A robot vacuum's side brush turns on an upright shaft, driven by a motor 40.5 mm away. This part houses the gears between them. Heights are from the floor, x and y from the body's centre, in mm.
- Gear axes, all at y −92: motor −51.5, gears −65 and −78.5, brush −92. Gears up to 21.7 across, from height 23.8 up.
- The two middle gears run on steel pins of 2, fixed in this part. The gear at x −65 runs 3.3 above the other.
- Brush shaft: PA6, 8 across, leaving downward. It carries 19 N from its teeth at a snag. Its upper end, 4 across, turns in the lid.
- A lid with the motor closes the top at 34.
- Frame posts, top 32, with 1.8 pilots at (−80,−108.5), (−67,−75.5), (−35,−97). A plain post, top 22, stands at (−44,−96). Nothing may touch what lies below: the frame's floor, at 14.2 under the brush shaft and the pin at x −78.5 but at 19 under the pin at x −65, and the brush's hub, 10 across, which comes up to 15.5 round the shaft.
- Hair and dust come from below. 50,000 a year.

The case must also be the brush shaft's bearing. In acetal, the PA6 shaft can run directly in it, which saves a bush. It is injection-moulded as an open tub.

The tub is 26.4 wide with 1.6 walls. That leaves over 0.6 round the gears, and nearly 0.4 at the rounded foot of the wall. Under the brush shaft a sleeve goes down to height 18. With the floor it makes a bore of 8.2 that is 5.7 long, and 19 N there is only 0.4 MPa. The long, close bore also hinders hair.

Each pin is pressed into a hole of 1.97 with a chamfered mouth. The pin at x −65 stands in a boss 3.3 high, which carries its gear at the upper level. Small bosses under the floor give both pins more depth than the floor alone has.

Three ears, 2 thick, lie on the frame posts with their tops at 34. The lid covers them, so one screw at each post can clamp lid and case together.

CAD program (build123d, mm):

```python
"""Brush gear case."""

import math
from build123d import *

SIDES = (1, -1)  # left and right
WALL = 2
DRAFT = 0.7
SMALL_CLEAR = 2.5
PIN_SEAT = 1.97
LEAD_IN = 0.3
PIN_BOSS = 4.6
BRUSH = (-92, -92)
BRUSH_STAGES = [(0.5, 12, 42)] * 3
BRUSH_CASE_Z = 22
BRUSH_LID_Z = 34
BRUSH_LEVEL = 3.3
BRUSH_EARS = [(-80, -108.5), (-67, -75.5), (-35, -97)]


def shafts(stages):
    """The shafts' distances from the motor's, along a straight gear train."""
    places = [0]
    for module, pinion, wheel in stages:
        places.append(places[-1] + module * (pinion + wheel) / 2)
    return places


BRUSH_SHAFTS = shafts(BRUSH_STAGES)
BRUSH_MOTOR = (BRUSH[0] + BRUSH_SHAFTS[-1], BRUSH[1])


def filled(wire):
    """The face inside a wire, looking up."""
    face = Face(wire)
    return face if face.normal_at().Z > 0 else Face(Wire([edge.reversed() for edge in wire.order_edges()[::-1]]))


def disc(d, at=(0, 0)):
    return Face(Wire.make_circle(d / 2, Plane((*at[:2], 0))))


def discs(d, places):
    return [disc(d, at) for at in places]


def hull(circles):
    """The outline stretched round circles (x, radius) that lie along the x axis."""
    turns = [math.acos((r0 - r1) / (x1 - x0)) for (x0, r0), (x1, r1) in zip(circles, circles[1:])]
    on = lambda c, t: (c[0] + c[1] * math.cos(t), c[1] * math.sin(t))
    edges = [Edge.make_three_point_arc(*(on(c, t) for t in (turn, tip, -turn))) for c, turn, tip in ((circles[0], turns[0], math.pi), (circles[-1], turns[-1], 0))]
    for s in SIDES:
        edges += [Edge.make_line(on(a, s * t), on(b, s * t)) for a, b, t in zip(circles, circles[1:], turns)]
        edges += [Edge.make_three_point_arc(*(on(c, s * t) for t in (t0, (t0 + t1) / 2, t1))) for c, t0, t1 in zip(circles[1:], turns, turns[1:])]
    return filled(Wire.combine(edges)[0])


def slot(a, b, width):
    """A round-ended bar between two centres."""
    return Pos(*a) * Rot(0, 0, math.degrees(math.atan2(b[1] - a[1], b[0] - a[0]))) * hull([(0, width / 2), (math.dist(a, b), width / 2)])


def pad(sketch, start, end, draft=DRAFT, on=Plane.XY, mode=Mode.ADD):
    """Extrudes from one height to another, narrowing by the draft."""
    faces = sketch if isinstance(sketch, list) else [sketch]
    extrude([on.offset(start) * face for face in faces], end - start, taper=draft, mode=mode)


def pocket(sketch, start, end, draft=DRAFT, on=Plane.XY):
    pad(sketch, start, end, draft, on, Mode.SUBTRACT)


def hollow(sketch, start, end, radius, draft=DRAFT, on=Plane.XY):
    """A pocket whose floor meets its walls in a radius."""
    with BuildPart() as room:
        pad(sketch, start, end, draft, on)
        fillet(edges_at(room, end, on), radius)
    add(room.part, mode=Mode.SUBTRACT)


def edges_at(part, height, on=Plane.XY):
    """The edges that lie level at that height."""
    return part.edges().filter_by(lambda edge: all(abs(on.to_local_coords(edge @ t).Z - height) < 1e-4 for t in (0, 0.5, 1)))


def lead_in(d, places, mouth, inward, on=Plane.XY):
    """Chamfers the mouths of holes, which run on up (inward 1) or down (-1)."""
    pocket(discs(d + 2 * LEAD_IN, places), mouth, mouth + inward * LEAD_IN, 45, on)


BRUSH_GEAR_Z = BRUSH_CASE_Z + 1.8


def brush_plan(inset):
    return slot(BRUSH, BRUSH_MOTOR, 26.4 - 2 * inset)


def brush_ears():
    return [slot(at, (min(at[0], BRUSH_MOTOR[0]), BRUSH[1]), 6) for at in BRUSH_EARS]


def brush_shaft_at(k):
    return BRUSH_MOTOR[0] - BRUSH_SHAFTS[k], BRUSH[1]


BRUSH_PINS, BRUSH_PIN_Z = [brush_shaft_at(k) for k in (1, 2)], (BRUSH_CASE_Z - 0.7, BRUSH_CASE_Z - 1.8)

floor = BRUSH_GEAR_Z - 0.1
with BuildPart() as case:
    pad(brush_plan(0), BRUSH_LID_Z, BRUSH_CASE_Z)
    pad(brush_ears(), BRUSH_LID_Z, BRUSH_LID_Z - WALL, 0)
    hollow(brush_plan(1.6), BRUSH_LID_Z, floor, 0.6)
    pad(disc(11.6, BRUSH), BRUSH_CASE_Z, BRUSH_CASE_Z - 4)
    pad(disc(4.4, brush_shaft_at(1)), floor, floor + BRUSH_LEVEL)
    pocket(disc(8.2, BRUSH), floor, BRUSH_CASE_Z - 4, 0.5)
    for at, top, foot in zip(BRUSH_PINS, (floor + BRUSH_LEVEL, floor), BRUSH_PIN_Z):
        pad(disc(PIN_BOSS, at), BRUSH_CASE_Z, foot - 0.9, 0)
        pocket(disc(PIN_SEAT, at), top, foot, 0)
        lead_in(PIN_SEAT, [at], top, -1)
    pocket(discs(SMALL_CLEAR, BRUSH_EARS), BRUSH_LID_Z - WALL, BRUSH_LID_Z, 0)

result = case.part
```
